In a diaphragm pump for photoresist, this piece forms the gas side of the head and carries the whole head on two M3 screws from below, 25 mm either side of the chamber's axis and 59 mm under it. A flat 0.2 mm PTFE film, free over 67 mm, is clamped to its face by four M5 bolts at x ±30, y 36.5 and -38.5 with 2.8 kN in all; the film must be borne all over when gas draws it in by 5 ml, and strain little. A follower with a plate 32 mm across and 2 thick, its face hollowed by 0.5 mm to complete the dish, retreats 2.7 mm from the clamp face on a 6 mm stem, pressed by two 8 mm springs at x ±10.7 from a cap behind; gas arrives by an M5 fitting at the side, the proof pressure is 0.3 MPa, the neighbouring plates end 46 mm below the axis, mass counts, and 800 are needed yearly. The foot screws stand 9 mm behind the clamp face at x -25 and 6.5 mm at x 25. Two 3 mm dowels at (-31, -25) and (31, 25) enter that face by 6 mm and align film and plates. The cap takes two M3 screws at (-20.5, 4.5) and (20.5, -4.5), an earth lead one at (-14, 39) on the back, and the deck above one at x 25, 6.5 mm behind the clamp face. A hexagon on the stem's end, 9 mm across flats, stops on the stem's bush 9.5 mm behind that face.

The film needs a smooth dish behind it, and the follower must vanish into that dish. I mill the housing from 12 mm aluminium 6061 plate and anodise it; steel would weigh almost three times as much.

The dish is 3.2 mm deep, with a rounded lip running into a shallow bowl. The middle is flat to a radius of 6 mm, and the arcs take the other 27.5, so average film strain is 2/3 x 3.2²/(27.5 x 33.5) = 0.74%. A recess 32.6 mm across and 4.7 deep takes the 2 mm plate after its 2.7 mm travel, so the plate lies flush.

An 8 mm bore holds a bush for the stem, and two 8.5 mm holes pass the springs. The side port leads into one of these holes, and a 1.5 mm hole also feeds the recess at its edge.

An O-ring groove 1.15 mm deep surrounds the dish and squeezes a 1.5 mm cord by 23%. The two legs reach 13 mm below the neighbouring plates, so only this piece touches the ground.

The model, in CadQuery:

```python
"""Air housing. The working chamber, the seat of the guide bush and the drive port"""

import math
import cadquery as cq

PITCH = {1.6: 0.35, 2: 0.4, 3: 0.5, 4: 0.7, 5: 0.8, 8: 1}
DRILL_POINT = 140
EASED = 3.8
FOOT_THREAD = 7.5  # for an M3 screw that enters by 6.5 at most
SHEET = 1.5
CORNER_R = 3
PORT_TAPPED, PORT_DRILLED = 4.8, 6  # the blind M5 ports take the 4 mm stud of ISO 16030
BORE = 2.5
TRAY_T = 4.5
TRAY_TOP = SHEET + TRAY_T
HEAD_X, HEAD_Y, HEAD_Z = 106, -7, 65
HEAD_W, HEAD_H, HEAD_TOP = 76, 90, 44  # the top is counted from the chamber's axis
HEAD_BOTTOM, HEAD_MIDDLE = HEAD_TOP - HEAD_H, HEAD_TOP - HEAD_H / 2
HOUSING_T = 12
LEG_X, ARCH_W, ARCH_R = 25, 36, 7
SOLE = TRAY_TOP - HEAD_Z
HOUSING_FEET = [(-LEG_X, -16), (LEG_X, -13.5)]  # x from the chamber's axis; HEAD_Y less the second value is the depth behind the clamp face
BOLTS = [(x, HEAD_MIDDLE + y) for x in (-30, 30) for y in (-37.5, 37.5)]
DOWELS = [(-31, -25), (31, 25)]
DOWEL_D = 3
DOWEL_IN = 6
EARTH_SCREW = -14, 39
CHAMBER_R, CHAMBER_DEPTH, FLOOR_R, LIP_RUN = 33.5, 3.2, 6, 8
FILL = 2.7
PLATE_T = 2
STEM_D = 6
ROOF_R, ROOF_Z = 16.3, PLATE_T + FILL  # the recess in which the follower's plate lies flush with the roof
DRIVE_PORT_Z, ROOF_PORT = 7, 1.5
BUSH_D, BUSH_Z, BUSH_LENGTH = 8, 5.5, 4
BUSH_END = BUSH_Z + BUSH_LENGTH
GUIDE_BORE = 11
GUIDE_SCREWS = [(-20.5, 4.5), (20.5, -4.5)]
BIAS_X = 10.7
BIAS_POCKET = 8.5
BIAS_SPRINGS = [(-BIAS_X, 0), (BIAS_X, 0)]
SEAL_CORD, SEAL_GROOVE_W, SEAL_GROOVE_DEPTH = 1.5, 1.9, 1.15
RIM_SEAL = 70
UP = (0, 0, 1)
DOWN = (0, 0, -1)
REAR = (1, 0, 0)
NEAR = (0, -1, 0)
FAR = (0, 1, 0)


def drill(body, points, way, d, depth, through=False, size=0, length=0, mouth=0, point=DRILL_POINT):
    """Holes drilled d to depth, then tapped, reamed or counterbored to size over length, and countersunk to mouth."""
    r, wide = d / 2, (size or d) / 2
    tip = 0 if through else r / math.tan(math.radians(point / 2))
    entry = [(mouth / 2, 0), (wide, mouth / 2 - wide)] if mouth else [(wide, 0)]
    wall = [(wide, length), (r, length), (r, depth)] if 0 < length < depth else [(wide, depth)]
    hole = (
        cq.Workplane("XZ")
        .polyline([(0, 0), *entry, *wall, (0, depth + tip)])
        .close()
        .revolve(360, (0, 0, 0), (0, 1, 0))
        .val()
    )
    for at in points:
        body = body.cut(cq.Workplane(obj=hole.moved(cq.Plane(origin=at, normal=way).location)))
    return body


def tap(body, points, way, size, length, depth=0, through=False, mouth=0):
    """A blind thread's core runs three pitches further, if no depth is given."""
    depth = depth or length + (0 if through else 3 * PITCH[size])
    return drill(body, points, way, size - PITCH[size], depth, through, size, length, mouth)


def standing_plate():
    """The air housing's plate. It alone stands on legs, so that the neighbouring plates hang clear of the ground and stay free to press on the film."""
    arch = (
        cq.Workplane("XY", origin=(0, SOLE, 0))
        .rect(ARCH_W, 2 * (HEAD_BOTTOM - SOLE))
        .extrude(HOUSING_T)
        .edges("|Z")
        .fillet(ARCH_R)
    )
    return (
        cq.Workplane("XY", origin=(0, (SOLE + HEAD_TOP) / 2, 0))
        .rect(HEAD_W, HEAD_TOP - SOLE)
        .extrude(HOUSING_T)
        .edges("|Z and >Y")
        .fillet(CORNER_R)
        .cut(arch)
    )


def chamber_half():
    """The room that the diaphragm sweeps under the roof. Bowl and lip are two tangent arcs, from the flat middle to the clamp line."""
    return (
        cq.Workplane("XZ")
        .moveTo(0, 0)
        .lineTo(0, CHAMBER_DEPTH)
        .lineTo(FLOOR_R, CHAMBER_DEPTH)
        .tangentArcPoint(
            (CHAMBER_R - LIP_RUN, CHAMBER_DEPTH * LIP_RUN / (CHAMBER_R - FLOOR_R)), relative=False
        )
        .tangentArcPoint((CHAMBER_R, 0), relative=False)
        .close()
        .revolve(360, (0, 0, 0), (0, 1, 0))
    )


STAY = (HEAD_X + HOUSING_FEET[1][0], HOUSING_FEET[1][1])  # the deck's screw, from above, stands in line with the second foot screw
DRIVE_PORT = (-HEAD_W / 2, 0, DRIVE_PORT_Z)

roof = chamber_half()
recess = cq.Workplane("XY").circle(ROOF_R).extrude(ROOF_Z)
bush_seat = cq.Workplane("XY", origin=(0, 0, BUSH_Z)).circle(BUSH_D / 2).extrude(BUSH_LENGTH)
guide_seat = cq.Workplane("XY", origin=(0, 0, BUSH_END)).circle(GUIDE_BORE / 2).extrude(HOUSING_T - BUSH_END)

groove_middle = (RIM_SEAL + SEAL_CORD) / 2
seal_groove = (
    cq.Workplane("XY")
    .circle(groove_middle + SEAL_GROOVE_W / 2)
    .circle(groove_middle - SEAL_GROOVE_W / 2)
    .extrude(SEAL_GROOVE_DEPTH)
)

part = standing_plate().cut(roof).cut(recess).cut(bush_seat).cut(guide_seat).cut(seal_groove)

# head bolts
part = tap(part, [(x, y, HOUSING_T) for x, y in BOLTS], DOWN, 5, HOUSING_T, through=True)
# dowels
part = drill(part, [(x, y, 0) for x, y in DOWELS], UP, DOWEL_D - 0.2, DOWEL_IN + 2, size=DOWEL_D, length=DOWEL_IN + 1)
# stem
part = drill(part, [(0, 0, HOUSING_T)], DOWN, STEM_D + 1, HOUSING_T - ROOF_Z, through=True)
# bias springs
part = drill(part, [(x, y, HOUSING_T) for x, y in BIAS_SPRINGS], DOWN, BIAS_POCKET, HOUSING_T - ROOF_Z, through=True)
# guide screws
part = tap(part, [(x, y, HOUSING_T) for x, y in GUIDE_SCREWS], DOWN, 3, 5.3, 6.1)
# drive port and passage
part = tap(part, [DRIVE_PORT], REAR, 5, PORT_TAPPED, PORT_DRILLED)
part = drill(part, [DRIVE_PORT], REAR, BORE, HEAD_W / 2 - BIAS_X - BIAS_POCKET / 4)
# roof port
part = drill(part, [(-ROOF_R, 0, 0)], UP, ROOF_PORT, DRIVE_PORT_Z, point=180)
# earth screw
part = tap(part, [(*EARTH_SCREW, HOUSING_T)], DOWN, 3, FOOT_THREAD)
# foot screws
part = tap(part, [(x, SOLE, HEAD_Y - y) for x, y in HOUSING_FEET], FAR, 3, FOOT_THREAD, mouth=EASED)
# deck screw
part = tap(part, [(STAY[0] - HEAD_X, HEAD_TOP, HEAD_Y - STAY[1])], NEAR, 3, 8)

result = part
```
